- One of four legs under a 25 kg spraying drone, leaning outward 21°. Datum: the seat at the bottom of the socket that takes its upper end.
- Socket: bore 20.1 mm, 39 mm deep, with an M4 cross bolt 27 mm from the seat, square to the plane in which the leg leans.
- Skid: a Ø20 tube crossing the leg's line with its axis 562.5 mm from the seat. A clamp grips the leg's last 42 mm above it.
- A tank clamp for Ø20 grips the leg 237 mm from the seat.
- Hard landing: 184 N upward at the skid, which may slide sideways.
- Depots replace bent legs.
- Fertiliser and mud. 2,000 a year.

Because the leg leans, a landing bends it. Of the 184 N, 184 x sin 21° = 66 N acts across it. Ignoring any help from the tank, the moment at the socket's mouth is 66 x 0.523 = 34.5 N m.

Plain 20 x 1 mm tube in 6061-T6 has a section modulus of 270 mm³, so the stress is 128 MPa against a yield of about 276. If two legs take the whole landing they come close to yield. I accept that, since a bent leg is a cheap warning and easy to replace.

It is sawn square to 552.5 mm, so that it ends on the skid's surface. One 4.2 mm cross hole takes the bolt. It runs through the sides that bending hardly stresses. There is nothing else to make, and a depot could cut a spare from stock.

The part in FreeCAD (millimetres):

```python
"""Leg."""

import math
import FreeCAD as App
import Part
from FreeCAD import Vector


def cos(a):
    return math.cos(math.radians(a))


M4_CLOSE = 4.2
PLATE_T, PLATE_GAP = 1.5, 40
PLATE_OUT = PLATE_GAP / 2 + PLATE_T
LEG_D = 20
LEG_WALL = 1
LEG_SPLAY = 21
SKID_DROP = 555
LEG_RUN = (SKID_DROP - PLATE_OUT) / cos(LEG_SPLAY)
LEG_SEAT = 9
LEG_BOLT = 36
LEG_L = LEG_RUN - LEG_SEAT - LEG_D / 2


def holes(shape, normal, d, spots, reach=60):
    """Holes that reach as far to both sides of the plane."""
    return shape.cut([Part.makeCylinder(d / 2, 2 * reach, spot - normal * reach, normal)
                      for spot in spots])


base = Vector(0, 0, -LEG_L)
leg = Part.makeCylinder(LEG_D / 2, LEG_L, base)
leg = leg.cut(Part.makeCylinder(LEG_D / 2 - LEG_WALL, LEG_L, base))
leg = holes(leg, Vector(0, -1, 0), M4_CLOSE, [Vector(0, 0, LEG_SEAT - LEG_BOLT)])

result = leg
Part.show(result)
```
